Each track sprocket of a small robot is a pair of toothed discs held apart by three of these parts. Datum: the sprocket's axis, and the inner face of one disc.

- The discs' inner faces are 18 mm apart, and this distance keeps the teeth in their two rows of track windows.
- The three stand on a 13 mm radius.
- An M3 x 8 pan-head screw comes through each disc, which is 2 mm thick with 3.4 mm holes.
- A coupling of 7.5 mm radius fills the centre. The track's guide horns sweep in to a radius of 16.6 mm.
- If one disc takes the whole stall torque of 2 N m, each part carries 51 N sideways.
- The screws are undone when a disc is replaced.

Yearly need: 12,000, for indoor use.

The room runs from 7.5 to 16.6 mm radius, round a centre at 13. A diameter of 5 mm leaves 3 mm to the coupling and about 1 mm to the passing horns. It also leaves a 1 mm wall round the M3 thread.

I turn it from C360 brass bar, which cuts cleanly and takes small threads well. A 2.5 mm hole goes right through, so both ends are tapped from one drilling. Each thread is 7.5 mm deep; the screw enters 6 mm, so it clamps the disc before it runs out of thread.

The length of 18 mm sets the disc spacing, so both faces are square, with 0.2 mm chamfers.

With 51 N sideways and both ends held, the bending stress is 51 x 9 / 10.7 = 43 MPa, which is low for this brass.

The model, in build123d:

```python
"""Post. The origin is on the post's own axis, 13 mm from the sprocket's, at the inner face of one disc; z runs to the other disc."""

from build123d import *

UP = (Align.CENTER, Align.CENTER, Align.MIN)
ROW_Y = 10  # rows of sprocket windows
DISC_T = 2
POST_D = 5
POST_THREAD = 7.5
POST_CHAMFER = 0.2
POST_L = 2 * ROW_Y - DISC_T

with BuildPart() as post:
    Cylinder(POST_D / 2, POST_L, align=UP)
    chamfer(post.edges().filter_by(GeomType.CIRCLE), POST_CHAMFER)
    Hole(2.5 / 2)
    with Locations((0, 0, 0), (0, 0, POST_L)):
        Cylinder(1.5, 2 * POST_THREAD, mode=Mode.SUBTRACT)  # M3 in both ends

result = post.part
```
